Behind the bridge of a glass cutting table, a moving cable chain runs in a steel channel 4660 long and 57.15 wide. We need the supports that hold this channel above the base beam, at the middle and 2110 to either side. Taking the beam's flat top as zero, the channel's underside is at 222.3. The beam is 88.9 wide, and its top reaches 52.6 in front of the channel's centreline and 36.3 behind it. A second channel for fixed cables runs along the front of the supports and is carried by them, from 23 to 61 above the beam; it can be set against whatever front face you give it. The most loaded support carries about 300 N. The beam and both channels are steel, and nothing here is ever taken apart. It is indoors, with glass dust. We use 180 a year.

The load is small, so the post is mainly a spacer of the right length with good faces to weld to. A square tube gives both: a flat front for the lower channel, and a square end under the upper one.

I use 38.1 x 38.1 x 2 tube in S235, which welds readily to the beam and channels. Its section is about 280 mm², so 300 N straight down gives only 1 MPa. The lower channel is as wide as the upper one, and its middle lies 47.6 mm in front of the post's. Even if all 300 N hung there, bending would add 300 x 47.6 / 3100 mm³ = 4.6 MPa, which makes less than 6 MPa in all and is still very little for S235. The width is set by the welds. Under a 57.15 channel it leaves 9.5 mm of floor on each side for a fillet, and it stands well within the top of the base beam.

Each post is one square saw cut at either end, 222.3 long, with no holes. The beam and the upper channel cover both ends. It is painted together with the frame after welding.

CAD program (FreeCAD, mm):

```python
"""Trough post, drawn lying along X with its middle at the origin.

In place X points up, and the end at X = -111.15 stands on the base beam's top, the brief's zero.
"""

import math

import FreeCAD as App
import Part
from FreeCAD import Vector


def box_tube(w, h, wall):
    return {"type": "box", "w": w, "h": h, "wall": wall, "r": 2 * wall}


def flat_bar(w, h):
    return {"type": "rect", "w": w, "h": h}


T3 = 3.04
T10 = 9.53
T13 = 12.7
T16 = 15.88
WORK_Z = 900
FELT = 3
DEEP = 127  # height of the base beam
STAND_TUBE = box_tube(38.1, 38.1, 2)
UPPER_LOW = 980
MAIN_BEAM = box_tube(203.2, 152.4, 6.35)
ANVIL_LOW = WORK_Z - FELT - T13
UPPER_Z, LOWER_Z = UPPER_LOW + MAIN_BEAM["h"] / 2, ANVIL_LOW - MAIN_BEAM["h"] / 2  # the rear beams
BASE_Z = 130
BASE_TOP = BASE_Z + DEEP
UPPER_TROUGH_Z = 1000
RAIL_20 = dict(w=20, h=17.5, waist=14.6, screw=5, pitch=120, sink=8.5, top=30, wide=44, long=77.5, holes=(36, 32), thread=5, deep=6)
SEAT = flat_bar(31.75, T10)
BED = T13 - T10
SEAT_RISE = MAIN_BEAM["h"] / 2 + SEAT["h"] + BED  # from a main beam's middle to its rail beds
PLATE_LOW = RAIL_20["top"]
PLATE_TOP = PLATE_LOW + T16
CHAIN_LOOP = UPPER_Z + SEAT_RISE + PLATE_TOP - UPPER_TROUGH_Z
LOWER_TROUGH_Z = LOWER_Z - SEAT_RISE - PLATE_TOP - T3 - CHAIN_LOOP


def rounded_rectangle(w, h, r):
    """A face across X, centred on the origin, with its corners rounded."""
    y, z = w / 2, h / 2
    m = r * (1 - math.sqrt(0.5))  # from a corner's sides to the middle of its arc
    edges = [
        Part.LineSegment(Vector(0, -y + r, -z), Vector(0, y - r, -z)),
        Part.Arc(Vector(0, y - r, -z), Vector(0, y - m, -z + m), Vector(0, y, -z + r)),
        Part.LineSegment(Vector(0, y, -z + r), Vector(0, y, z - r)),
        Part.Arc(Vector(0, y, z - r), Vector(0, y - m, z - m), Vector(0, y - r, z)),
        Part.LineSegment(Vector(0, y - r, z), Vector(0, -y + r, z)),
        Part.Arc(Vector(0, -y + r, z), Vector(0, -y + m, z - m), Vector(0, -y, z - r)),
        Part.LineSegment(Vector(0, -y, z - r), Vector(0, -y, -z + r)),
        Part.Arc(Vector(0, -y, -z + r), Vector(0, -y + m, -z + m), Vector(0, -y + r, -z)),
    ]
    return Part.Face(Part.Wire([e.toShape() for e in edges]))


def section(stock):
    """A stock section across X, w along Y and h along Z."""
    outer = rounded_rectangle(stock["w"], stock["h"], stock["r"])
    inner = rounded_rectangle(stock["w"] - 2 * stock["wall"], stock["h"] - 2 * stock["wall"], stock["r"] - stock["wall"])
    return outer.cut(inner).Faces[0]


stock = STAND_TUBE
long = LOWER_TROUGH_Z - BASE_TOP

bar = section(stock).translated(Vector(-long / 2, 0, 0)).extrude(Vector(long, 0, 0))

result = bar
Part.show(result)
```
